Three live bars stand behind a steel wall and need an earthed, touch-proof cover that still lets out up to 200 W. 500 a year.

Datum: x from the middle bar, y from the wall's rear face, z from the floor. The bars lie at x = -45, 0, 45, each 6 thick, from y = 16.5 to 76.5. Insulating supports, 131.6 wide and 14 thick, with corners rounded to 4, reach y = 92.5 at z = 207.6, 357.6 and so on every 150 to 1257.6, then at 1407.6, 1607.6, 1807.6 and 1888. Each has two pilots for 4.2 screws in its rear face at x = ±22.5. A foot block of the same outline stands at z = 111. At z = 1900 lies a plate with an opening for the bars.

The wall takes 4.8 earthing screws at x = 92, z = 640, 1478 and 1878. Control cables climb the right side at y = 73.5 and need holding at z = 1322, 1522 and 1722. Keep 14 from the bars.

The supports already give the outline, so the cover is a plain channel of 1.5 mm galvanised sheet, 132 wide inside, that slips over them. Its sides stand 18 from the outer bars and its back 16, both over the 14 asked.

It runs from z = 104, the underside of the foot block, to 1899.5. Two 4.5 holes, at the supports at 207.6 and 1107.6, hold it.

Heat leaves through rows of ten upright slots, 48 x 5, one row above and one below every support except the top one. Air enters over one support and leaves under the next. At 5 wide they stop a finger.

For earthing, three tabs fold out of the right side onto the wall, each with a 5.5 hole at x = 92. Notches beside them let the tab bend separately from the side. Three pairs of tie slots in the same side carry the cables.

CAD program (CadQuery, mm):

```python
"""Long duct cover. Air enters over each bar support and leaves under the next.
x = 0 is the middle bar and z = 0 the floor; the wall's rear face lies at y = 431.5."""

import cadquery as cq

SHEET = 1.5
LONG_BEND_R = 3
FRONT_W = 580
HALF_W = 285
HALF_X = (FRONT_W - HALF_W) / 2
CLEAR = 4.5
FRAME_CLEAR = 5.5
STACK_Z = (100, 1900)  # lowest and highest shelf
BACK_Y = 430
BUS_X = -192.5  # the middle bar, from the middle of the column; it only picks out the bays that these bars feed
BUS_LEVEL = 100  # the lowest bay that it feeds
FOOT_Z = 11
DUCT_W, DUCT_Y, SUPPORT_T = 132, 524, 14
DUCT_VENT = (48, 5, 11)
JAW_Z = 45
SHUTTER_SCREWS = ((-22.5, 62.6), (22.5, 62.6))
SUPPORT_Z = JAW_Z + SHUTTER_SCREWS[0][1]
HALF_TRAY, LOW_TRAY, TALL_TRAY = (200, -45), (150, BUS_X), (300, BUS_X)  # height, inlet
BAYS = [(TALL_TRAY, 0, 100), (TALL_TRAY, 0, 400), *[(LOW_TRAY, 0, 700 + 150 * k) for k in range(4)],
        *[(HALF_TRAY, x, z) for z in (1300, 1500, 1700) for x in (-HALF_X, HALF_X)]]
COVER_LEVELS = (100, 1000)  # bays whose bar supports carry the duct cover
HALF_PE_SCREWS = (1478, 1878)  # the upper two earthing screws
COVER_TAB_X, COVER_TABS = 92, (640, *HALF_PE_SCREWS)  # the screws that earth the cover
SIDES = (-1, 1)
LIGHT_TIE = (6, 3, 8)  # a pair of slots: length, width, pitch
RISER_Y = 505
COVER_TIES = [z + 22 for _, x, z in BAYS if x > 0]


def spaced(number, pitch, middle=0):
    return [middle + (k - (number - 1) / 2) * pitch for k in range(number)]


def grid(us, vs):
    return [(u, v) for u in us for v in vs]


def block(x0, x1, y0, y1, z0, z1):
    return cq.Workplane("XY", origin=(x0, y0, z0)).box(x1 - x0, y1 - y0, z1 - z0, centered=False)


def support_levels():
    """One bar support in each bay, and another 150 higher in each tall bay; the top one, at 1888, is left out."""
    return [z + SUPPORT_Z + rise for (height, inlet), x, z in BAYS if x + inlet == BUS_X for rise in range(0, height - 100, 150)]


def cover_screws():
    return [(SHUTTER_SCREWS[k % 2][0], z + SUPPORT_Z) for k, z in enumerate(COVER_LEVELS)]


half, face = DUCT_W / 2 + SHEET, BACK_Y + SHEET
bottom, top = BUS_LEVEL + FOOT_Z - SUPPORT_T / 2, STACK_Z[1] - 0.5
length, width, pitch = DUCT_VENT
vents = [z + side * (SUPPORT_T + length / 2) for z in support_levels() for side in SIDES]

# Channel, open towards the back wall
inside = (
    block(-half + SHEET, half - SHEET, BACK_Y + 3, DUCT_Y, bottom, top)
    .faces(">Y").edges("|Z").fillet(LONG_BEND_R)
)
cover = (
    block(-half, half, BACK_Y + 3, DUCT_Y + SHEET, bottom, top)
    .faces(">Y").edges("|Z").fillet(LONG_BEND_R + SHEET)
    .cut(inside)
)

# Earthing tabs, bent outwards from one flange
for z in COVER_TABS:
    bend = (
        block(half, COVER_TAB_X + 9, face + SHEET, face + 10, z - 12, z + 12)
        .edges("|Z and <X and <Y").fillet(LONG_BEND_R)
    )
    tab = (
        block(half - SHEET, COVER_TAB_X + 9, face, face + 10, z - 12, z + 12)
        .edges("|Z and <X and <Y").fillet(LONG_BEND_R + SHEET)
        .cut(bend)
    )
    cover = cover.cut(block(0, half, face, face + 7, z - 14, z + 14)).union(tab)

tab_holes = (
    cq.Workplane("XZ", origin=(0, face + SHEET, 0))
    .pushPoints([(COVER_TAB_X, z) for z in COVER_TABS])
    .circle(FRAME_CLEAR / 2)
    .extrude(SHEET)
)

# Vents and screw holes in the web
web = cq.Workplane("XZ", origin=(0, DUCT_Y + SHEET, 0))
vent_slots = web.pushPoints(grid(spaced(10, pitch), vents)).slot2D(length, width, 90).extrude(SHEET)
screw_holes = web.pushPoints(cover_screws()).circle(CLEAR / 2).extrude(SHEET)

# Two slots at each point leave a bridge for a cable tie
tie_length, tie_width, tie_pitch = LIGHT_TIE
tie_slots = (
    cq.Workplane("YZ")
    .pushPoints(grid(spaced(2, tie_pitch, RISER_Y), COVER_TIES))
    .rect(tie_width, tie_length)
    .extrude(half)
)

result = cover.cut(tab_holes).cut(vent_slots).cut(screw_holes).cut(tie_slots)
```
